Behind the front wall of a laboratory bath sits a one-hour clockwork timer, and its knob needs a minute scale around it. The 6 mm spindle is the centre; two M3 screws, 13 mm either side of it, enter the timer from the front, with heads 5.6 mm across and 2.4 mm high. The knob is 41 mm in diameter, its rim runs 2.5 mm off the wall, and a 33 mm recess inside it gives 4.5 mm of height over the wall. It turns through 354° for the full hour, and a reading within 2 minutes is enough. Neighbouring parts leave a circle of 80 mm. The scale gets splashed and wiped; 300 are needed a year.

The height under the knob sets the thickness. A 1.5 mm disc leaves 1 mm beneath the rim, and the screw heads reach 3.9 mm, inside the 4.5 mm available. The timer's own screws pass through 3.4 mm holes and hold the disc, so it needs no others. An 8 mm hole clears the spindle.

I take black ABS, laser cut and engraved. Marks cut 0.3 mm deep outlast print under wiping, and 300 a year do not pay for a mould. Bare grooves would be black on black, and too faint to read the minutes by. So the ticks are filled with white water-based acrylic paint, over their full 0.4 mm width, and the face is wiped clean before the disc is fitted.

The disc is 62 mm across, which leaves a ring of about 10 mm outside the knob. Sixty ticks, 0.4 mm wide, end at 29.5 mm radius. Every fifth starts at 21.5 mm, just clear of the knob, and the others at 25.5 mm, so the eye can count in fives. Ticks 6° apart on a 354° travel read one minute short at full wind, within the limit.

CAD program (CadQuery, mm):

```python
"""Dial."""

import cadquery as cq

FACE_T = 1.5
DIAL_D = 62
TIMER_SCREWS = 26
TICKS, TICK_LONG, TICK_SHORT, TICK_W = 60, (21.5, 29.5), (25.5, 29.5), 0.4


def pair(pitch):
    return [(-pitch / 2, 0), (pitch / 2, 0)]


engraved = True

dial = (
    cq.Workplane("XY")
    .circle(DIAL_D / 2)
    .circle(4)
    .pushPoints(pair(TIMER_SCREWS))
    .circle(3.4 / 2)
    .extrude(FACE_T)
)
if engraved:
    for count, (inner, outer) in ((TICKS, TICK_SHORT), (TICKS // 5, TICK_LONG)):
        ticks = (
            cq.Workplane("XY", origin=(0, 0, FACE_T))
            .polarArray((inner + outer) / 2, 0, 360, count)
            .rect(outer - inner, TICK_W)
            .extrude(-0.3)  # grooves, filled with white acrylic paint
        )
        dial = dial.cut(ticks)

result = dial
```
